Below a valve body, a threaded hole gives access to a small check valve. We need the part that closes it, guides the poppet and limits its lift. Lengths run outward from the body's face.

- Hole: M20 × 1.5, 14.5 mm of thread, with a copper washer 20 × 24 × 1.5 on the face.
- Poppet: its seat is at -17.5 and its back end at -0.5 when shut. The guided part is 12.9 mm in diameter and 8.5 mm long. It must lift 3 mm and stop.
- Spring: 10 mm outside, 10.5 mm long when the poppet is shut, starting at -8.
- Pressure: 250 bar inside.
- Room: nothing may stand out more than 7 mm, where the hose connections' face lies.

The yearly quantity is 3,000.

Poppet back and spring both need a floor at +2.5, so one flat-bottomed bore serves as guide, spring seat and lift stop. It is 13 mm wide, with 0.1 mm of play, and holds the poppet's whole guided length when shut.

The plug is turned from 25 mm hexagon bar in free-cutting steel. Its head is only 5 mm high, so with the washer it stands out 6.5 mm. The bore runs 1 mm into the head and leaves a 4 mm end wall.

At 250 bar that wall bends at 0.75 × 25 × 6.5² / 4² = 50 MPa. The thrust over the washer's 20.2 mm bore is 8 kN. In the thread's relief groove, 18 mm outside and 13 inside, this makes 8,000 / 122 = 66 MPa, plus the tightening. The thread is 9 mm long. Paint protects the outside.

CAD program (OpenSCAD, mm):

```openscad
// Check plug. Z runs outward from the underside of the head, which lies on the washer, 1.5 mm outside the body's face.

$fn = 96;
eps = 0.01;

M20 = [20, 1.5, 18.5];
// port studs to ISO 1179 and 9974: a land centres the washer, the groove ends at 3
STUD_L = 12;
WASHER_LAND = 1;
RELIEF_W = 3;
THREAD_DEPTH = 1;
WASHER_T = 1.5;
CHECK_FACE_Z = 7;
CHECK_SEAT_Z = 24.5;
POPPET_L = 17;
POPPET_BORE = 13;
CHECK_LIFT = 3;
PLUG_HEAD = 5;
PLUG_THREAD = STUD_L;
CHECK_SEAT = CHECK_FACE_Z - CHECK_SEAT_Z;
PLUG_FLOOR = CHECK_SEAT + POPPET_L + CHECK_LIFT - WASHER_T;
BIG_HEX = 25;

// A round piece about Z, from the [radius, height] corners of its half section.
module turned(corners) {
    rotate_extrude() polygon(corners);
}

// Corners of a male thread from its shoulder to its tip: land, relief groove, thread, chamfer.
function stud(thread, shoulder, tip) =
    let (
        r = thread[0] / 2,
        root = r - THREAD_DEPTH,
        way = tip > shoulder ? 1 : -1,
        land = shoulder + way * WASHER_LAND,
        start = shoulder + way * RELIEF_W
    )
    [
        [r, shoulder], [r, land], [root, land], [root, start],
        [r, start], [r, tip - way * THREAD_DEPTH], [root, tip]
    ];

// The 30 degree chamfer on a hexagon's corners at the face z, running out along way.
function bevel(flats, z, way) =
    [[flats / 2 - 0.3, z], [flats / 2 + 2.3, z + way * 2.6 * tan(30)]];

// A length of hexagon bar, chamfered at both ends.
module hexagon(flats, z0, z1) {
    lower = bevel(flats, z0, 1);
    upper = bevel(flats, z1, -1);
    intersection() {
        translate([0, 0, z0])
            cylinder(h = z1 - z0, d = flats / cos(30), $fn = 6);
        turned([[0, z0], lower[0], lower[1], upper[1], upper[0], [0, z1]]);
    }
}

PLUG_STUD = stud(M20, 0, -PLUG_THREAD);

module bore() {
    translate([0, 0, -PLUG_THREAD - eps])
        cylinder(h = PLUG_FLOOR + PLUG_THREAD + eps, d = POPPET_BORE);
}

difference() {
    union() {
        hexagon(BIG_HEX, 0, PLUG_HEAD);
        // the stud runs eps into the head
        turned(concat([[0, eps], [M20[0] / 2, eps]], PLUG_STUD, [[0, -PLUG_THREAD]]));
    }
    bore();
}
```
